Please design the body of the sampler's gripping arm, which swings vials of up to 20 g at 180°/s in damp air at 4 to 40 °C.

Datum: swing axis; x toward the vial; z up from the body's underside. A flat cover closes it at z = 10, held by two 2.2 mm screws from below at (78, ±9). Above the cover, the spindle takes three M3 screws from below, at radius 12 and 90°, 180° and 270°. Its 17.3 mm spigot reaches down to z = 8 and must centre the body.

The vial's axis is at x = 110, where a 1 mm needle passes through. Two fixed 2.5 mm finger pins stand at (113.95, ±6.84), up to z = 9. A third, at x = 102.1, hangs from a slide 8 wide, between z = 2.1 and 5.1, that moves 3 mm back and 0.6 forward. A 4 mm spring from x = 44 to 62, axis at z = 4.05, pushes the slide forward with up to 2 N. We need 3,000 a year.

A shallow trough suits both the slide and the mould: 2 mm floor and walls, 10 mm high, with a 17 mm radius at the hub and 13 at the tip. Taken as a 30 mm wide channel (I about 700 mm⁴), it sags about 0.05 mm under a 20 g vial, so unfilled PC-ABS is stiff enough.

Three bosses round the M3 holes end on a 17.4 mm circle. They hold the spigot from both sides and from the rear; none stands toward the vial, so the body is pulled forward against the spigot before the screws are tightened. Two rails, 8.2 mm apart, guide the slide with 0.1 mm a side, and a small block between them backs the spring.

The fixed pins sit in 2.7 mm holes and are bonded, because a press fit would leave PC-ABS under lasting stress. The third pin has a slot 6.3 mm long. The needle gets a 4 mm hole, wide enough for the arm's play.

The part in FreeCAD (millimetres):

```python
"""Arm. A shallow trough, drawn along +x from the swing axis; the needle passes through its tip."""

import math
import FreeCAD as App
import Part
from FreeCAD import Vector


def polar(r, *angles, about=(0, 0)):
    return [(about[0] + r * math.cos(math.radians(a)), about[1] + r * math.sin(math.radians(a))) for a in angles]


LEFT, RIGHT = -1, 1
SIDES = (LEFT, RIGHT)
LEAN = 1
ROOT_R = 0.7
CLEAR = {2.2: 2.5, 2.5: 2.9, 2.9: 3.4, 3: 3.4, 4: 4.5, 5: 5.5}  # clearance holes
PIN_D = 2.5
BONDED_SEAT = 2.7
ARM_L = 110
GRIP_TRAVEL = 3
HUB_R, TIP_R, ARM_T, ARM_WALL = 17, 13, 10, 2
HUB_SCREWS, COVER_SCREWS = polar(12, 90, 180, 270), [(78, s * 9) for s in SIDES]
FINGER_R = 7.9
FIXED_FINGERS, MOVING_FINGER = polar(FINGER_R, -60, 60, about=(ARM_L, 0)), (ARM_L - FINGER_R, 0)
JAW_HALF = 4
GRIP_SPRING = (44, 62)
GRIP_OVERRUN = 0.8


def draft(height, lean):
    """How far a drafted side moves over a height."""
    return height * math.tan(math.radians(lean))


def arc(p, q, r, z):
    return Part.Arc(Vector(*p, z), Vector(*q, z), Vector(*r, z)).toShape()


def line(p, q, z):
    return Part.LineSegment(Vector(*p, z), Vector(*q, z)).toShape()


def rect(x, y, width, height, z):
    u, v = width / 2, height / 2
    corners = [(x - u, y - v), (x + u, y - v), (x + u, y + v), (x - u, y + v), (x - u, y - v)]
    return Part.makePolygon([Vector(*c, z) for c in corners])


def discs(centres, d, start, end, lean=0):
    """Round cutters from start up or down to end. With lean, they narrow toward the end."""
    height, way = abs(end - start), Vector(0, 0, math.copysign(1, end - start))
    if lean:
        return [Part.makeCone(d / 2, d / 2 - draft(height, lean), height, Vector(x, y, start), way) for x, y in centres]
    return [Part.makeCylinder(d / 2, height, Vector(x, y, start), way) for x, y in centres]


def arm_plan(gap, z):
    hub, tip, slant = HUB_R - gap, TIP_R - gap, 90 - math.degrees(math.asin((HUB_R - TIP_R) / ARM_L))
    (a, b), (c, d) = polar(hub, slant, -slant), polar(tip, slant, -slant, about=(ARM_L, 0))
    return Part.Wire([arc(a, (-hub, 0), b, z), line(b, d, z), arc(d, (ARM_L + tip, 0), c, z), line(c, a, z)])


def trough(gap, end, r):
    """The arm's plan from its top down to end, drafted, with a radius round the lower edge."""
    solid = Part.makeLoft([arm_plan(gap, ARM_T), arm_plan(gap + draft(ARM_T - end, LEAN), end)], True, True)
    return solid.makeFillet(r, [e for e in solid.Edges if abs(e.CenterOfMass.z - end) < 1e-4])


def boss(x, angle, centre, r, reach):
    """A screw or finger boss that runs out from its hole into the wall, wider at the floor."""
    wires = []
    for z in (ARM_T, floor):
        w = r + draft(ARM_T - z, LEAN)
        a, b, c, d = (centre, w), (centre, -w), (reach, -w), (reach, w)
        wires.append(Part.Wire([arc(a, (centre - w, 0), b, z), line(b, c, z), line(c, d, z), line(d, a, z)]))
    solid = Part.makeLoft(wires, True, True)
    return solid.rotated(Vector(0, 0, 0), Vector(0, 0, 1), angle).translated(Vector(x, 0, 0))


def tip_seam(start, end):
    """The seam round the gripper's head."""
    slim = 2 * draft(end - start, 0.5)
    x, ys = ARM_L - 16, [s * (TIP_R + 1.1) for s in SIDES]
    return [Part.makeLoft([rect(x, y, 0.6, 2.2, start), rect(x, y, 0.6 - slim, 2.2 - slim, end)], True, True) for y in ys]


floor = ARM_WALL
arm = trough(0, 0, 1.5)
arm = arm.cut(tip_seam(0, ARM_T))
arm = arm.cut(trough(ARM_WALL, floor, ROOT_R))

bosses = [boss(ARM_L, angle, FINGER_R, 3, TIP_R - ARM_WALL / 2) for angle in (-60, 60)]
bosses += [boss(0, angle, 12, 3.3, HUB_R - ARM_WALL / 2) for angle in (90, 180, 270)]
track = [Part.makeBox(74, 1.6, 3, Vector(59 - 37, s * (JAW_HALF + 0.9) - 0.8, floor)) for s in SIDES]  # the jaw's track
seat = Part.makeBox(3, 3.8, 3, Vector(GRIP_SPRING[0] - 3, -1.9, floor))  # the spring's seat
arm = arm.multiFuse(bosses + track + [seat]).removeSplitter()

arm = arm.cut(discs(HUB_SCREWS, CLEAR[3] + 0.2, 0, ARM_T, 0.5))
arm = arm.cut(discs(FIXED_FINGERS, BONDED_SEAT, 0, ARM_T))
arm = arm.cut(discs(FIXED_FINGERS, PIN_D + 0.5, ARM_T, 6.5, LEAN))
arm = arm.cut(discs(COVER_SCREWS, CLEAR[2.2], 0, floor) + discs([(ARM_L, 0)], 4, 0, floor))

# the moving finger's slot
x = MOVING_FINGER[0] - (GRIP_TRAVEL - GRIP_OVERRUN) / 2
r = (PIN_D + 0.2) / 2
half = (GRIP_TRAVEL + GRIP_OVERRUN + PIN_D) / 2 - r
a, b, c, d = (x - half, r), (x - half, -r), (x + half, -r), (x + half, r)
slot = Part.Wire([arc(a, (x - half - r, 0), b, 0), line(b, c, 0), arc(c, (x + half + r, 0), d, 0), line(d, a, 0)])
arm = arm.cut(Part.Face(slot).extrude(Vector(0, 0, floor)))

result = arm.removeSplitter()
Part.show(result)
```
